Inside each swinging track of a seafloor crawler, this piece fills the middle between two side plates 49 mm apart and takes the push of an M5 jack screw that tensions the rubber belt with 500 N in all. With the drive wheel's axis as datum and the idler's axis 150 mm along, both tyres have a radius of 57 mm, the belt's inside runs 57 mm either side of the centre line with guide teeth 3.5 mm high, and four 6 mm axles at (45, ±50) and (105, ±50) mm carry rollers 14 mm across and 40.5 mm long. The screw is 25 mm long, lies on the centre line and has its head 84.5 mm from the datum; sand and sea water pass through, and eight are needed a year.

I give the piece an I section, milled from a block of 6061-T6 and anodised. Half its depth is cut from each side, and the room for the rollers from the edges.

The web takes the jack screw in 12 mm of M5 thread. It lies between 64 and 76 mm, off the middle, which leaves 8.5 mm before the screw's head for a lock nut and for slackening the belt. Two flanges, 8 mm thick, stiffen it and stay 16 mm clear of the belt, so sand has a way out.

Four pairs of horns hold the axles in 6.1 mm holes. Each horn is 4 mm thick and leaves 41 mm between the pair for the 40.5 mm roller. They end 52 mm from the centre line, 1.5 mm short of the guide teeth. That leaves each hole open toward the belt, but the gap is only 4.6 mm wide, so a 6 mm axle cannot leave through it. The ends are hollowed to a radius of 61 mm, 4 mm clear of both tyres. Inside corners of 7 mm suit a stiff cutter at this depth.

The part in build123d (millimetres):

```python
"""Connector. An I section between the side plates, 16 mm clear of the belt; its horns hold the rollers' axles, its web carries the jack screw."""

from build123d import *

CENTRES = 150
BELT_R = 57
SIDE_GAP = 49
CONNECTOR_SCREWS = (60, 100)
CONNECTOR_FLANGE, CONNECTOR_WEB, CONNECTOR_GAP, HORN_W, HORN_T, HORN_TOP = (33, 41), (64, 76), 4, 14, 4, 52
ROLLER_AXLE_D = 6
DOWN = (Align.CENTER, Align.CENTER, Align.MAX)
BOTH = (1, -1)


def pair(span):
    return (-span / 2, span / 2)


def square(span_x, span_y=None):
    return [(x, y) for x in pair(span_x) for y in pair(span_y or span_x)]


def drill(places, diameter, depth, plane=Plane.XY):
    """Holes that go down from the plane."""
    with Locations(plane), Locations(*places):
        Cylinder(diameter / 2, depth, align=DOWN, mode=Mode.SUBTRACT)


def level(z):
    return Plane.XY.offset(z)


SIDE_SCREWS = [(CENTRES / 2 + x, y) for x, y in square(*CONNECTOR_SCREWS)]
HORN_BORE = ROLLER_AXLE_D + 0.1

inside, outside = CONNECTOR_FLANGE
with BuildPart() as part:
    with BuildSketch() as sketch:
        with Locations((CENTRES / 2, 0)):
            Rectangle(CONNECTOR_SCREWS[0] + HORN_W, 2 * HORN_TOP)
            Rectangle(CENTRES, 2 * inside, mode=Mode.SUBTRACT)
        with Locations(*[(CENTRES / 2, s * HORN_TOP) for s in BOTH]):
            RectangleRounded(CONNECTOR_SCREWS[0] - HORN_W, 2 * (HORN_TOP - outside), 7, mode=Mode.SUBTRACT)
        with Locations((0, 0), (CENTRES, 0)):
            Circle(BELT_R + CONNECTOR_GAP, mode=Mode.SUBTRACT)
        with Locations((sum(CONNECTOR_WEB) / 2, 0)):
            Rectangle(CONNECTOR_WEB[1] - CONNECTOR_WEB[0], 2 * inside)
        fillet([v for v in sketch.vertices() if round(v.X) in CONNECTOR_WEB], 7)
    extrude(amount=SIDE_GAP / 2, both=True)
    drill(SIDE_SCREWS, HORN_BORE, SIDE_GAP, level(SIDE_GAP / 2))
    with Locations(*[(CENTRES / 2, s * HORN_TOP) for s in BOTH]):
        Box(CENTRES, 2 * (HORN_TOP - outside), SIDE_GAP - 2 * HORN_T, mode=Mode.SUBTRACT)
    drill([(0, 0)], 5, CONNECTOR_WEB[1] - CONNECTOR_WEB[0], Plane.YZ.offset(CONNECTOR_WEB[1]))

result = part.part
```
